Beside the first crushing apron, the pulley-side wall of the crusher takes a steady spray of broken stone. Please design the wear liner for that area.

Use the centre of the wall's lower front bolt hole as the datum; "behind" means away from the feed. The other holes are 214 mm behind at the same height, and at 353 mm up, 12 and 107 mm behind. All are 22 mm, with their nuts outside.

Neighbouring liners end 44 mm ahead of the datum, 60 mm below it and 406 mm above it; the next one behind starts at 292 mm. The housing's joint with the tipping hood crosses the upper rear corner: 400 mm up it lies 286.4 mm behind the datum, and it rises forward at 50°. The hood carries liners right up to the joint, and they must swing clear.

The apron's side moves past 47 mm from the wall and may not touch, even with grit between. Fitters change liners on site with a 400 kg hoist. Make 100 a year.

Broken stone wears this wall more than it batters it, and some iron comes along, so I take 450 HB wear plate. It is 30 mm thick, which leaves 17 mm beside the moving apron; 40 mm would leave only 7 mm for grit to jam in.

The outline is 324 x 454 mm, with 6 mm to each neighbouring liner so that plates cut by plasma still fit in a welded housing. The upper rear corner would come within 0.3 mm of the hood's joint. I cut it off by about 3.5 x 4 mm, parallel to the joint, and so keep 3 mm.

Four M20 bolts match the wall. Each head lies in a 38 mm bore and bears on a cone that starts 6 mm from the back, so the plate can lose 17 mm before the hold weakens. A 9 mm hole above each bolt takes the nib that stops it turning, since the nut is tightened from outside.

The liner weighs about 34 kg, far below the hoist's limit.

CAD program (OpenSCAD, mm):

```openscad
// Front liner C. It is drawn for the left wall and mirrored at the end for the pulley side. The brief's datum, the lower front
// bolt hole, then lies at (-278, 1637), with x toward the feed, y up and z from the wall into the crusher.

$fn = 96;
eps = 0.01;

LINER = 30;
LINER_GAP = 6;
CLEAR = 22;
LINER_SEAT = 38;
LINER_LAND = 6;  // from a liner's back to the cone that the head bears on; it holds in full until 13 of the plate are left
NIB_HOLE = [9, 13];
SPLIT = [[850, 1697], [488, 2128]];  // where hood and front housing meet
TILE = [[237, 1580], [567, 2040]];
BOLTS = [[290, 1990], [385, 1990], [278, 1637], [492, 1637]];
LINER_CONE = LINER_LAND + (LINER_SEAT - CLEAR) / 2;

// A bolt's way through a liner, turned about z from its half section (r, z).
module seat(thickness) {
    bore = CLEAR / 2;
    rotate_extrude()
        polygon([
            [0, -eps], [bore, -eps], [bore, LINER_LAND],
            [LINER_SEAT / 2, LINER_CONE], [LINER_SEAT / 2, thickness + eps], [0, thickness + eps]
        ]);
}

// A wear plate with its back on z = 0. The bolts' heads bear near the back, each with its nib toward +y.
module liner(bolts, thickness = LINER) {
    difference() {
        linear_extrude(thickness) children();
        for (bolt = bolts) translate(bolt) {
            translate([0, NIB_HOLE[1], -eps])
                cylinder(d = NIB_HOLE[0], h = thickness + 2 * eps);
            seat(thickness);
        }
    }
}

// The part of the wall's lined area that lies in the tile's box, for the left wall.
module front_face() {
    half = LINER_GAP / 2;
    run = SPLIT[1] - SPLIT[0];
    beyond = 100;
    difference() {
        translate(TILE[0] + [half, half])
            square(TILE[1] - TILE[0] - [LINER_GAP, LINER_GAP]);
        translate(SPLIT[0])
            rotate(atan2(run[1], run[0]))
                translate([0, half - beyond])
                    square([norm(run), beyond]);
    }
}

mirror([1, 0, 0])
    liner(BOLTS) front_face();
```
